Sixteen of these go into each quadcopter, 3,200 a year. Each motor screw passes through a printed plastic foot before it reaches the arm, and plastic under a screw creeps. This piece must carry the screw's force past the plastic and also keep the foot on the arm.

Along the screw's axis, from the arm's underside down: the foot has a 1.2 mm web with a seat reamed to 4.5 mm, then a pocket 6.2 mm wide. The seat grips only in the web's upper 0.8 mm; the 0.4 mm next to the pocket is opened wider, so that the pocket's roof can be printed. The piece should stay in the foot by itself when the motor is off.

The screw is M2 × 8 with a 3.8 mm head, tightened to about 375 N. It goes on through the 4 mm arm, where its hole is the end of a 2.3 mm slot, into a motor thread 2.8 mm deep. It must not come out beyond that thread.

The force has to run from head to arm through metal, so this is a small flanged tube, turned from 6061 bar. The shank is 1.2 mm long, like the web, and its end stands on the arm. The flange is 5.8 mm across and 0.4 mm thick; it fits the pocket and holds the foot up.

Total length is 1.6 mm. The screw then enters the motor by 8 - 4 - 1.6 = 2.4 mm, which leaves 0.4 mm before the thread's far end.

The shank measures 4.54 mm in a 4.5 mm seat, enough of a press to stay put with the motor off. A short lead of 0.2 mm starts it straight. The bore is 2.2 mm. Allowing for the slot and the lead, the end bears on about 8 mm² of the arm: 375 / 8 = 47 MPa.

The part in build123d (millimetres):

```python
"""Guard bush. It takes a motor screw's force from the head to the arm, past the plastic; its flange holds the printed foot.

z = 0 is the flange's face under the screw head; z runs up to the arm's underside at 1.6.
"""

from build123d import *

GUARD_WEB = 1.2
BUSH_SEAT, BUSH_BORE, BUSH_FLANGE, BUSH_FLANGE_T, BUSH_PRESS, BUSH_LEAD = 4.5, 2.2, 5.8, 0.4, 0.04, 0.2  # the seat is reamed
BUSH_D, BUSH_L = BUSH_SEAT + BUSH_PRESS, GUARD_WEB + BUSH_FLANGE_T


def turned(profile):
    """A body of revolution about z from corners (radius, z)."""
    return Solid.revolve(Face(Wire.make_polygon([(r, 0, z) for r, z in profile])), 360, Axis.Z)


BUSH = [(BUSH_FLANGE / 2, 0), (BUSH_FLANGE / 2, BUSH_FLANGE_T), (BUSH_D / 2, BUSH_FLANGE_T), (BUSH_D / 2, BUSH_L - BUSH_LEAD), (BUSH_D / 2 - BUSH_LEAD / 2, BUSH_L)]

with BuildPart() as part:
    add(turned([(0, 0), *BUSH, (0, BUSH_L)]))
    Hole(BUSH_BORE / 2)

result = part.part
```
